- Covers a service opening in the flat side of a sprayer's hood, behind which are the spray valves.
- The opening is 199 mm wide and 228 mm high, with corners of 3 mm radius, in 1.5 mm sheet. The door should lie flush in it.
- Datum: the door's lower front corner.
- Two bought hinges with flat steel leaves, 64 mm long and 22 mm wide, carry it at the rear edge, centred 57 and 173 mm up.
- A toggle latch has 4 mm rivets 27 and 50 mm from the front edge, 128 mm up. A ledge behind the front edge stops the door.
- Someone may lean on it with 100 N.
- Rain, mud and wash-down. 200 a year.

To lie flush, the door is made of the same 1.5 mm sheet as the hood round it. It measures 197 × 226 mm, which leaves a seam of 1 mm on every side for powder coat and hinge play. Its corners of 2 mm radius follow those of the opening.

It can stay flat. A push of 100 N in the middle, carried between hinges and ledge, gives 100 × 197 / 4 = 4,900 N·mm, or 58 MPa over the door's height. Folded edges would stiffen it further, but they would take up room in the opening and add four bends.

The only holes are two of 4.2 mm for the latch's rivets. DC01 welds cleanly to the hinge leaves, so the door needs no screws there. The blank comes off the laser finished; hinges are welded on before coating, and the latch is riveted on after it.

The part in build123d (millimetres):

```python
"""Door."""

from build123d import *

SKIN = 1.5
DOOR_X0 = 793
DOOR_X1 = 990
DOOR_Z0 = 490
DOOR_Z1 = 716
DOOR_LATCH_Z = 618
LATCH_BACK = 14
LATCH_HOLES = (-13, -36)
RIVET_HOLE = 4.2


def disc(d, z0, z1, spots=((0, 0),), mode=Mode.ADD):
    add([Solid.make_cylinder(d / 2, z1 - z0, Plane((x, y, z0))) for x, y in spots], mode=mode)


def bore(d, z0, z1, spots=((0, 0),)):
    disc(d, z0, z1, spots, Mode.SUBTRACT)


def block(x0, x1, y0, y1, z0, z1, r=0, along=None, mode=Mode.ADD):
    """A box, with all its edges or those along one axis rounded."""
    box = Solid.make_box(x1 - x0, y1 - y0, z1 - z0, Plane((x0, y0, z0)))
    add(box.fillet(r, box.edges().filter_by(along) if along else box.edges()) if r else box, mode=mode)


with BuildPart() as door:
    block(0, DOOR_X1 - DOOR_X0, 0, DOOR_Z1 - DOOR_Z0, 0, SKIN, 2, Axis.Z)
    bore(RIVET_HOLE, 0, SKIN, [(LATCH_BACK - u, DOOR_LATCH_Z - DOOR_Z0) for u in LATCH_HOLES])

result = door.part
```
